A battery plug has to sit firmly on a drone's leg, a 20 mm tube, so that the operator can pull the battery's half off with one hand. With X outward from the leg's axis, Y across and Z along it, the plug lies along Y with its centre at X 18.5; its body is 15 mm thick in X and 32 in Z, and at mid length it has a collar, 27.8 mm long, 36 high and 1 mm prouder on the outside. A saddle behind the leg closes the plug's inner side and takes four 2.9 mm tapping screws at Y ±13.4, Z ±24.5. Allow for a pull of 100 N along Y, outdoors. One per drone makes 2,000 a year.

The pull runs along the plug, so its collar is what to hold. The holder is a box with a chamber 28.6 mm long in Y, which traps the 27.8 mm collar between two side walls. Notches in those walls let the plug's ends out and fit its body with 0.1 to 0.2 mm at each side.

The box is 33 mm wide and reaches 30 mm from the leg's axis, with walls of 2.2 mm. That leaves 0.8 mm over the collar's proud face. Below it, a half-round seat and a plate 56 mm long rest on the leg. The plate starts 0.3 mm short of the leg's middle, so the screws pull on the tube before the halves can meet. Four bosses carry the screw heads, with 3.3 mm clearance holes.

It is moulded in glass-filled nylon, which insulates. Chamber, notches and seat all open toward the leg, so one straight core forms them without slides.

CAD program (build123d, mm):

```python
"""Plug holder."""

import math
from functools import cache
from build123d import *

DRAFT, FINE_DRAFT = 1, 0.6
LEG_D = 20
HOLDER_W, HOLDER_L, HOLDER_H, HOLDER_WALL, HOLDER_GAP, HOLDER_SCREWS = 33, 56, 30, 2.2, 0.3, (13.4, 24.5)
PLUG_X = 18.5
PLUG_T = 15
PLUG_W = 32


def tan(angle):
    return math.tan(math.radians(angle))


def four(points):
    return [(sx * x, sy * y) for x, y in points for sx in (1, -1) for sy in (1, -1)]


def turned(points, plane=Plane.XY):
    """A body of revolution about the plane's normal, from (radius, height) corners."""
    with BuildPart() as part:
        with BuildSketch(Plane.XZ):
            Polygon(*points, align=None)
        revolve(axis=Axis.Z)
    return plane.location * part.part


def pin(d, start, end, plane=Plane.XY, draft=0):
    """A round boss or core of diameter d at start, narrowing by its draft toward end."""
    return turned([(0, start), (d / 2, start), (d / 2 - abs(end - start) * tan(draft), end), (0, end)], plane)


def outline(points, radius=0, plane=Plane.XY):
    area = sum(a[0] * b[1] - a[1] * b[0] for a, b in zip(points, [*points[1:], points[0]]))
    with BuildSketch() as sketch:
        Polygon(*(points if area > 0 else points[::-1]), align=None)
        if radius:
            fillet(sketch.vertices(), radius)
    return plane.location * sketch.sketch


def oblong(u0, u1, v0, v1, radius=0, plane=Plane.XY):
    return outline([(u0, v0), (u1, v0), (u1, v1), (u0, v1)], radius, plane)


def drafted(sketch, amount, draft=DRAFT, both=False):
    """A sketch extruded along its normal, or against it, narrowing as it goes."""
    with BuildPart() as part:
        for face in sketch.faces():
            for length in (amount, -amount) if both else (amount,):
                base = face if length > 0 else -face
                add(Solid.extrude_taper(base, base.normal_at() * abs(length), draft) if draft else Solid.extrude(base, base.normal_at() * abs(length)))
    return part.part


HOLDER_BOSS_H = 10


def holder_half(side):
    """A saddle on the leg with four screw bosses, on the outer (1) or inner (-1) side."""
    face = Plane.YZ.offset(side * HOLDER_GAP)
    with BuildPart() as part:
        add(pin(LEG_D + 2 * HOLDER_WALL, -HOLDER_L, HOLDER_L))
        add(drafted(oblong(-20, 20, -HOLDER_L / 2, HOLDER_L / 2, plane=face), side * 15), mode=Mode.INTERSECT)
        add(drafted(oblong(-HOLDER_W / 2, HOLDER_W / 2, -HOLDER_L / 2, HOLDER_L / 2, 3, face), side * HOLDER_WALL))
        with Locations(*[(0, y, z) for y, z in four([HOLDER_SCREWS])]):
            add(pin(6, side * HOLDER_GAP, side * HOLDER_BOSS_H, Plane.YZ, FINE_DRAFT))
        add(pin(LEG_D, -HOLDER_L, HOLDER_L), mode=Mode.SUBTRACT)
        with Locations(*[(0, y, z) for y, z in four([HOLDER_SCREWS])]):
            add(pin(3.3 if side > 0 else 2.4, 0, side * HOLDER_BOSS_H, Plane.YZ, FINE_DRAFT), mode=Mode.SUBTRACT)
    return part.part


def plug_room():
    """The plug's chamber, the notches for its two ends, and the leg's seat."""
    face, w, l = Plane.YZ.offset(HOLDER_GAP), HOLDER_W / 2 - HOLDER_WALL, PLUG_W / 2 + 5 - HOLDER_WALL
    with BuildPart() as part:
        add(drafted(oblong(-w, w, -l, l, plane=face), HOLDER_H - HOLDER_GAP - HOLDER_WALL, FINE_DRAFT))
        add(drafted(oblong(-20, 20, -PLUG_W / 2 - 0.35, PLUG_W / 2 + 0.35, plane=face), PLUG_X + PLUG_T / 2 + 0.05 - HOLDER_GAP, FINE_DRAFT))
        add(pin(LEG_D, -HOLDER_L, HOLDER_L))
    return part.part


@cache
def make_plug_holder():
    w, l = HOLDER_W / 2, PLUG_W / 2 + 5
    with BuildPart() as part:
        add(drafted(oblong(-w, w, -l, l, 2.5, Plane.YZ.offset(HOLDER_GAP)), HOLDER_H - HOLDER_GAP, FINE_DRAFT))
        fillet(part.faces().sort_by(Axis.X)[-1].edges(), 2)
        add(holder_half(1))
        add(plug_room(), mode=Mode.SUBTRACT)
    return part.part


result = make_plug_holder()
```
